Ten of these connect and carry a small transformer on a drive's circuit board, which makes 200,000 a year. Measured up from the board's top, each is moulded into a phenolic rail that begins at 1.8 mm and ends at 6.7 mm, with a wire slot 1.2 mm from its axis on one side or both; below the rail, up to two turns of 0.5 mm copper wire are wrapped round it and soldered, and it then passes through a 1 mm plated hole in the 1.6 mm board and is soldered again. It carries under 1 A, and must not slip in the rail while it is hot.

The current is small, so handling and solder decide the pin. Brass C260 wire of 0.8 mm, tinned, wets easily and enters the 1 mm hole with 0.1 mm all round. It is straightened, cut and headed from coil, which suits this number.

A plain wire would rely on the plastic's grip alone during soldering. The upper end is therefore upset into a head 1.1 mm across and 0.4 mm high, buried in the rail. The head leaves over 0.6 mm of phenolic to the nearest slot.

The head's top is at 5.4 mm, so 3.6 mm of the pin is held and 1.3 mm of plastic covers it. Below, the pin ends 1.3 mm under the board, enough for a solder fillet. Overall it is 8.3 mm long.

The part in CadQuery (millimetres):

```python
"""Bobbin pin, upright, with its lower end on z = 0; the board's top is at z = LEAD, 2.9 up."""

import cadquery as cq

BOARD_T = 1.6
LEAD = BOARD_T + 1.3  # the pin ends 1.3 under the board
BOBBIN_PIN_D = 0.8
BOBBIN_PIN_TOP = 5.4
BOBBIN_HEAD_D, BOBBIN_HEAD_H, BOBBIN_HEAD_R = 1.1, 0.4, 0.12  # anchors each pin while it is soldered

head = (
    cq.Workplane("XY", origin=(0, 0, BOBBIN_PIN_TOP + LEAD))
    .circle(BOBBIN_HEAD_D / 2)
    .extrude(-BOBBIN_HEAD_H)
    .edges("%CIRCLE")
    .fillet(BOBBIN_HEAD_R)
)

pin = (
    cq.Workplane("XY")
    .circle(BOBBIN_PIN_D / 2)
    .extrude(BOBBIN_PIN_TOP + LEAD)
    .union(head)
)

result = pin
```
